Design the half of a lamp's elbow joint that joins the upper arm to a short tail with a handle, in one straight line through the pivot. The facing half sits on the lower arm. Datum: pivot centre on the parting plane.

- Both tubes are M10x1, 8 mm engaged, ending 19 mm from the pivot. Neither may turn.
- Mate: 28 mm ball half, radial teeth at 6 degrees, 0.4 mm high across the plane, 45 degree flanks, radii 11.5 to 13.3 mm; grooves at multiples of 6 degrees from its stem.
- Seen on the mate's face, the upper arm clicks from 57 to 123 degrees clockwise of the mate's stem. Half a degree beyond, travel ends against a round-ended slot: radius 6.9, width 4.6, depth 4.25 mm, centre line 61.7 to 172.3 degrees anticlockwise.
- Pivot shank 5.95 mm, with a 9 mm collar from 8.1 mm out; washer seat 7.5 mm out, 360 N.
- A 4.4 mm flex goes into the upper arm only, on the clockwise side.
- 1.0 N m to hold; 600 a year, on show.

Two stems in one line make this a turned piece: one brass bar, C360, gives a 28 mm ball with a plain 14.5 mm stem each way. Milling then takes away half the ball and leaves the stems whole.

Only the arm's side needs a way for the flex. There, a slanted 6.5 mm hole leads into a chamber 7.5 mm wide that runs 123.5 degrees round the pivot, as far as the mate's stem ever swings. The tail's side is a blind bore, drilled 11 mm deep instead of 12.2, so that its point ends at the outer edge of the teeth.

The stop lug is long, with 47 degrees of centre line, since the joint may move only 67 of the slot's 114. That also makes it strong.

Each stem has a cross hole for an M3 grub screw that presses on the tube's thread. Both are on the side away from the washer, out of sight of the nut.

The model, in CadQuery:

```python
"""Elbow half."""

from math import cos, dist, radians, sin, sqrt, tan
import cadquery as cq

TUBE_D = 10
TUBE_PITCH = 1
TUBE_TAP = 9.5
BALL_R, BALL_FLAT = 14, 7.5
STEM_R, STEM_L, STEM_BLEND, BEAD_R, BEAD_AT = 14.5 / 2, 27, 4, 8, 21.5
STEM_ROUND = 0.5
RELIEF_R = BALL_R + 1.5  # each stem clears the other half's ball
TOOTH_PITCH, TOOTH_H, TOOTH_IN, TOOTH_OUT = 6, 0.4, 11.5, 13.3  # radial teeth with 45 degree flanks
TOOTH_FROM, TOOTH_CLEAR = 23, 12  # degrees of smooth lip beside a half's own wireway, and beside the other's
GROOVE_ROOT = [(r, 0, -r * tan(radians(TOOTH_PITCH / 4))) for r in (TOOTH_IN - 0.1, TOOTH_OUT + 0.1)]
FACE_Z = -TOOTH_H / 2  # the smooth lip, on which the other half's idle teeth rest
STEM_BORES = (12.2, 11)  # the first runs out past the relief and leaves no lip, the tail's stops short of the teeth
RAMP_D, RAMP_L = 6.5, 15  # a slanted hole leads the flex under the other half's lip
CHAMBER_R = 7.75
CHAMBER_W = 7.5
CHAMBER_DEPTH = 5.8
CHAMBER_ROUND = 2
THROAT_AT = 12
STOP_R, STOP_W, STOP_TOP = 6.9, 4.2, 3.75  # stop lug
SLOT_FROM = 60
SLOT_TO = 174
GRUB_D = 3
PIVOT_BORE = 6
PIVOT_MOUTH = 7  # the pivot's bore is countersunk to clear the turned radius under the collar
ELBOW_OPEN = 117
ELBOW_STOPS = (56.5, 123.5)


def drill_point(d):
    return d / 2 / tan(radians(59))


def drilled(d, depth, thread_d=0, thread_depth=0):
    """The room of a blind hole along +z, with its drill point and its thread."""
    points = [(0, 0)]
    if thread_d:
        points += [(thread_d / 2, 0), (thread_d / 2, thread_depth), (d / 2, thread_depth)]
    else:
        points += [(d / 2, 0)]
    points += [(d / 2, depth), (0, depth + drill_point(d))]
    return cq.Workplane("XZ").polyline(points).close().revolve(360, (0, 0, 0), (0, 1, 0))


def polar(radius, angle):
    return radius * cos(radians(angle)), radius * sin(radians(angle))


def blend_ends(x1, r1, x2, r2, r):
    """Where a blend of radius r touches two circles centred on the x axis, on the +y side."""
    gap = x2 - x1
    along = ((r1 + r) ** 2 - (r2 + r) ** 2 + gap**2) / (2 * gap)
    up = sqrt((r1 + r) ** 2 - along**2)
    k1, k2 = r1 / (r1 + r), r2 / (r2 + r)
    return (x1 + along * k1, up * k1), (x2 + (along - gap) * k2, up * k2)


def ball_blank():
    """The turned ball, with a plain stem each way."""
    blend_x = sqrt((BALL_R + STEM_BLEND) ** 2 - (STEM_R + STEM_BLEND) ** 2)
    k = BALL_R / (BALL_R + STEM_BLEND)
    ball_x, ball_y = blend_x * k, (STEM_R + STEM_BLEND) * k
    return (
        cq.Workplane("XY")
        .moveTo(-STEM_L, 0)
        .lineTo(-STEM_L, STEM_R - STEM_ROUND)
        .tangentArcPoint((-STEM_L + STEM_ROUND, STEM_R), relative=False)
        .lineTo(-blend_x, STEM_R)
        .tangentArcPoint((-ball_x, ball_y), relative=False)
        .threePointArc((0, BALL_R), (ball_x, ball_y))
        .tangentArcPoint((blend_x, STEM_R), relative=False)
        .lineTo(STEM_L - STEM_ROUND, STEM_R)
        .tangentArcPoint((STEM_L, STEM_R - STEM_ROUND), relative=False)
        .lineTo(STEM_L, 0)
        .close()
        .revolve(360, (0, 0, 0), (1, 0, 0))
    )


def chamber(arc):
    """The flex's room, from the stem's throat round the pivot, with no corner."""
    inner, outer = CHAMBER_R - CHAMBER_W / 2, CHAMBER_R + CHAMBER_W / 2
    cap_end, throat_start = blend_ends(CHAMBER_R, CHAMBER_W / 2, THROAT_AT, RAMP_D / 2, CHAMBER_ROUND)
    outer_start, throat_end = blend_ends(0, outer, THROAT_AT, RAMP_D / 2, CHAMBER_ROUND)
    return (
        cq.Workplane("XY")
        .workplane(offset=-CHAMBER_DEPTH)
        .moveTo(*polar(inner, -arc))
        .threePointArc(polar(inner, -arc / 2), (inner, 0))
        .tangentArcPoint(cap_end, relative=False)
        .tangentArcPoint(throat_start, relative=False)
        .tangentArcPoint((throat_end[0], -throat_end[1]), relative=False)
        .tangentArcPoint((outer_start[0], -outer_start[1]), relative=False)
        .tangentArcPoint(polar(outer, -arc), relative=False)
        .tangentArcPoint(polar(inner, -arc), relative=False)
        .close()
        .extrude(2 * CHAMBER_DEPTH)
        .faces("<Z")
        .edges()
        .fillet(CHAMBER_ROUND)
    )


def groove_rows(stops, opening):
    """The grooves' angles on each side of the stem. No tooth passes over the flex."""
    angles = [a + (TOOTH_PITCH / 2 - opening) % TOOTH_PITCH for a in range(-180, 360, TOOTH_PITCH)]
    spans = (TOOTH_CLEAR - stops[0], -TOOTH_FROM), (TOOTH_FROM, 360 - TOOTH_CLEAR - stops[1])
    return [[a for a in angles if start <= a <= end] for start, end in spans]


def v_groove():
    depth = TOOTH_H / 2 - GROOVE_ROOT[1][2]
    return (
        cq.Workplane(cq.Plane(GROOVE_ROOT[0], (0, 1, 0), GROOVE_ROOT[0]))
        .polyline([(0, 0), (depth, depth), (-depth, depth)])
        .close()
        .extrude(dist(*GROOVE_ROOT))
    )


def lug_arc(stops):
    """Where a lug starts and ends, so that it meets the ends of the mate's slot at these openings."""
    return 360 - SLOT_TO - stops[0], 360 - SLOT_FROM - stops[1]


def stop_lug(start, end):
    inner, outer = STOP_R - STOP_W / 2, STOP_R + STOP_W / 2
    middle = (start + end) / 2
    return (
        cq.Workplane("XY")
        .workplane(offset=FACE_Z)
        .moveTo(*polar(inner, start))
        .threePointArc(polar(inner, middle), polar(inner, end))
        .tangentArcPoint(polar(outer, end), relative=False)
        .threePointArc(polar(outer, middle), polar(outer, start))
        .tangentArcPoint(polar(inner, start), relative=False)
        .close()
        .extrude(STOP_TOP - FACE_Z)
    )


# Half a ball under z = 0, with whole stems, a toothed lip and the wireway
relief = cq.Workplane("XY").workplane(offset=FACE_Z).circle(RELIEF_R).extrude(2 * BALL_R)
half = ball_blank().cut(relief)

groove = v_groove()
for row in groove_rows(ELBOW_STOPS, ELBOW_OPEN):
    teeth = (
        cq.Workplane("XZ")
        .moveTo(TOOTH_IN, FACE_Z)
        .rect(TOOTH_OUT - TOOTH_IN, TOOTH_H, centered=False)
        .revolve(row[-1] - row[0], (0, 0, 0), (0, 1, 0))
        .rotate((0, 0, 0), (0, 0, 1), row[0])
    )
    half = half.union(teeth)
    for angle in row:
        half = half.cut(groove.rotate((0, 0, 0), (0, 0, 1), angle))

for side, depth in zip((1, -1), STEM_BORES):
    bore = drilled(TUBE_D - TUBE_PITCH, depth, TUBE_D, TUBE_TAP)
    half = half.cut(bore.rotate((0, 0, 0), (0, 1, 0), -90 * side).translate((side * STEM_L, 0, 0)))

ramp = drilled(RAMP_D, RAMP_L).rotate((0, 0, 0), (0, 1, 0), -105).translate((STEM_L, 0, 1.1))
half = half.cut(ramp).cut(chamber(ELBOW_STOPS[1]))

# The flat, the pivot's bore and the stop lug
flat = cq.Workplane("XY").workplane(offset=-BALL_FLAT).circle(BALL_R).extrude(-BALL_R)
mouth = cq.Solid.makeCone(PIVOT_MOUTH / 2, 0, PIVOT_MOUTH / 2, cq.Vector(0, 0, -BALL_FLAT))
pivot = cq.Workplane("XY").workplane(offset=-BALL_R).circle(PIVOT_BORE / 2).extrude(2 * BALL_R)
half = half.cut(flat).cut(cq.Workplane(obj=mouth)).cut(pivot)
half = half.union(stop_lug(*lug_arc(ELBOW_STOPS)))

# Where the grub screws meet the tubes, all on the side away from the wing nuts
grubs = (
    cq.Workplane("XY")
    .workplane(offset=TUBE_D / 2 - BEAD_R / 2)
    .pushPoints([(BEAD_AT, 0), (-BEAD_AT, 0)])
    .circle(GRUB_D / 2)
    .extrude(BEAD_R)
)

result = half.cut(grubs)
```
